- Upper plate of a robot's base; carries a 785 N lift and electronics. 1,000 a year.
- Datum: drive axle's middle; x sideways, y rearward, mm.
- Pillars, M6: (±186, −112), (±122, 60), (±96, 210). Posts, M5: x ±94.8 and ±135.2, y −75 and −49.
- Lift bearing housings from below, 25.8 pilot, three M4 on 36: (±160, −155), (±147, 175). Guide posts, M5: (±148, −108), (±141, 128).
- Motor: 25 pilot, four M4 on 35, (40, −208). Belt idler, M5, near (82, −186), tensions the belt.
- Buffers, M5: (±115, −100).
- Computer, M3: (±45, 117 and 173). Board, M3: (±65, −104 and −52).
- M4 fixings: scanners (±76, ±140), shell (±105, ±226), switches (−115 ± 8.5, −59).
- A stop button's upright bracket, 80 wide, needs backing at y −238.
- A board below, 136 x 108 at the datum, must stay reachable.
- Screws below, driven through the plate: the lower board's front two (±47, −49), with the upper board off, and the battery's (±64, 208).
- Grommet for the motor's cable, 22 hole: (82, −90).
- Shell: 12 inside a rounded 535 x 450 outline.

Nearly everything here is a hole in a flat plate, so a laser cuts the whole part in one go, and later changes cost no tooling. In 3 mm 5052 it weighs about 1.3 kg, where steel would weigh nearly 4.

Three millimetres is enough because the load enters near its supports. Under an even load each lift housing brings 785 / 4 = 196 N, and the nearest pillar is 50 mm away in front and 62 mm behind.

The outline follows the shell 18 mm inside the footprint, which leaves 6 mm all round. A 132 x 124 mm opening over the lower board lets a hand reach its plugs. The idler's hole is a slot 16 mm long, so the belt is tensioned by sliding it. In front, a notch has two shoulders close behind the button's bracket, which back it when someone strikes the button. The M4 fixings of scanners, shell and switches go into pressed-in nuts, whose holes the laser cuts too. Pairs of slots take cable ties.

CAD program (CadQuery, mm):

```python
"""Deck. Heights (z) are from the floor, which is 69.5 below the axle's middle."""

import math
import cadquery as cq


def pair(x, y):
    return [(x, y), (-x, y)]


def four(x, y, about=(0, 0)):
    return [(about[0] + i * x, about[1] + j * y) for j in (-1, 1) for i in (1, -1)]


def shifted(spots, by):
    return [(u + by[0], v + by[1]) for u, v in spots]


def polar(r, angle, about=(0, 0)):
    return (about[0] + r * math.cos(math.radians(angle)), about[1] + r * math.sin(math.radians(angle)))


def bolt_circle(d, count, first=0, about=(0, 0)):
    return [polar(d / 2, first + 360 * k / count, about) for k in range(count)]


LENGTH, WIDTH = 535, 450
CORNER_R, CORNER_X, CORNER_Y = 150, 67, 107
PLATE, SHEET = 3, 2
CLEAR = {2.5: 2.9, 3: 3.4, 4: 4.5, 5: 5.5, 6: 6.6}
CLINCH = {3: (4.2, 6.3, 1.5), 4: (5.4, 7.9, 2), 5: (6.4, 8.7, 2)}  # hole, body, height
GROMMET_HOLE = 22
ROCKER_X = 115
ROCKER_AXIS = (-62, 95)
ROCKER_PLAY = 0.2
CARRIER_W = 28
BUFFERS = pair(ROCKER_X, -100)
DECK_Z = 160
DECK_TOP = DECK_Z + PLATE
PILLARS = pair(186, -112) + pair(122, 60) + pair(96, 210)
SHELL_TAB = (105, 226)
BATTERY_SCREWS = pair(64, 208)
NOSE_X = 40
NOSE_Y = -240
POWER_HOLES = four(47, 49)
POSTS = pair(160, -155) + pair(147, 175)  # front and rear differ, so a cabin goes on one way round only
STOP_POSTS = pair(148, -108) + pair(141, 128)
CUP_PCD = 36
CUP_PILOT = (25.8, PLATE)
LIFT_MOTOR = (40, -208)
IDLER = (82, -186)
LIFT_MOTOR_SCREWS = bolt_circle(35, 4, 45)
SWITCH_X = -ROCKER_X
SWITCH_Y = -41
SWITCH_SCREWS = pair(8.5, -18)
LIDAR_Y = 140
STAND_SCREW_X = 76
COMPUTER_SCREWS = four(45, 28, (0, 145))
MOTION_AT = (0, -78)
MOTION_HOLES = four(65, 26)
DECK_GROMMETS, HAND_HOLE = [(82, -90)], (-66, 66, -26, 98)  # a hand reaches the power board through the deck
PROFILE = (36, 10)
PORTS = pair(13, 0)
TIES = {"motion": (82, -24, -60), "sonar": (-30, -143, -75), "lidar 1": (-78, -10, 90), "lidar 2": (-78, 45, 90)}


def footprint():
    """The eight tangent arcs of the footprint: centre, radius, first and last angle."""
    a, b, reach = WIDTH / 2 - CORNER_R, LENGTH / 2 - CORNER_R, CORNER_X**2 + CORNER_Y**2
    side, end = (reach - a * a) / (2 * (a - CORNER_X)), (reach - b * b) / (2 * (b - CORNER_Y))
    u, v = math.degrees(math.atan2(CORNER_Y, CORNER_X + side)), math.degrees(math.atan2(CORNER_Y + end, CORNER_X))
    half = [(-side, 0, WIDTH / 2 + side, -u, u), (CORNER_X, CORNER_Y, CORNER_R, u, v),
            (0, -end, LENGTH / 2 + end, v, 180 - v), (-CORNER_X, CORNER_Y, CORNER_R, 180 - v, 180 - u)]
    return half + [(-x, -y, r, first + 180, last + 180) for x, y, r, first, last in half]


def plan(workplane, inset):
    arcs = footprint()
    x, y, r, first, last = arcs[0]
    workplane = workplane.moveTo(*polar(r - inset, first, (x, y)))
    for x, y, r, first, last in arcs:
        workplane = workplane.threePointArc(polar(r - inset, (first + last) / 2, (x, y)), polar(r - inset, last, (x, y)))
    return workplane.close()


POST_OFFSET = CARRIER_W / 2 + 1 + ROCKER_PLAY + PROFILE[1] / 2
ROCKER_SCREWS = [spot for x, y in pair(ROCKER_X, ROCKER_AXIS[0]) for spot in four(POST_OFFSET, PORTS[0][0], (x, y))]
CUP_SCREWS = [spot for post in POSTS for spot in bolt_circle(CUP_PCD, 3, 0 if post[0] < 0 else 180, post)]
DECK_NUTS = four(*SHELL_TAB) + four(STAND_SCREW_X, LIDAR_Y) + shifted(SWITCH_SCREWS, (SWITCH_X, SWITCH_Y))

deck = plan(cq.Workplane("XY", origin=(0, 0, DECK_TOP)), 18).extrude(-PLATE)

back = NOSE_Y + SHEET + 0.6  # these shoulders back the nose bracket when the stop button is struck
nose = (
    cq.Workplane("XY", origin=(0, 0, DECK_Z))
    .moveTo(0, -LENGTH)
    .lineTo(NOSE_X + 4, -LENGTH)
    .lineTo(NOSE_X + 4, back - 2)
    .tangentArcPoint((NOSE_X + 2, back), relative=False)
    .lineTo(29, back)
    .tangentArcPoint((27, back + 2), relative=False)
    .lineTo(27, -230)
    .tangentArcPoint((23, -226), relative=False)
    .lineTo(0, -226)
    .mirrorY()
    .extrude(PLATE)
)
deck = deck.cut(nose)

x0, x1, y0, y1 = HAND_HOLE
hand_hole = (
    cq.Workplane("XY", origin=((x0 + x1) / 2, (y0 + y1) / 2, DECK_Z))
    .box(x1 - x0, y1 - y0, 4 * PLATE)
    .edges("|Z")
    .fillet(16)
)
deck = deck.cut(hand_hole)

deck = (
    deck
    .pushPoints(POWER_HOLES[:2] + BATTERY_SCREWS).hole(8)  # for a straight driver
    .pushPoints(POSTS).hole(CUP_PILOT[0] + 0.2)
    .pushPoints([LIFT_MOTOR]).hole(25.2)
    .pushPoints(DECK_GROMMETS).hole(GROMMET_HOLE)
    .pushPoints(PILLARS).hole(CLEAR[6])
    .pushPoints(ROCKER_SCREWS + BUFFERS + STOP_POSTS).hole(CLEAR[5])
    .pushPoints(CUP_SCREWS + shifted(LIFT_MOTOR_SCREWS, LIFT_MOTOR)).hole(CLEAR[4])
    .pushPoints(COMPUTER_SCREWS).hole(CLEAR[3])
    .pushPoints(DECK_NUTS).hole(CLINCH[4][0])
    .pushPoints(shifted(MOTION_HOLES, MOTION_AT)).hole(CLINCH[3][0])
    .pushPoints([IDLER]).slot2D(16, CLEAR[5], 90).cutBlind(-PLATE)  # the idler slides here to tension the belt
)

tie_bridge = cq.Workplane("XY").pushPoints([(0, -4), (0, 4)]).box(6, 3.4, 4 * PLATE).edges("|Z").fillet(1)
for x, y, angle in TIES.values():
    deck = deck.cut(tie_bridge.rotate((0, 0, 0), (0, 0, 1), angle).translate((x, y, DECK_Z)))

result = deck
```
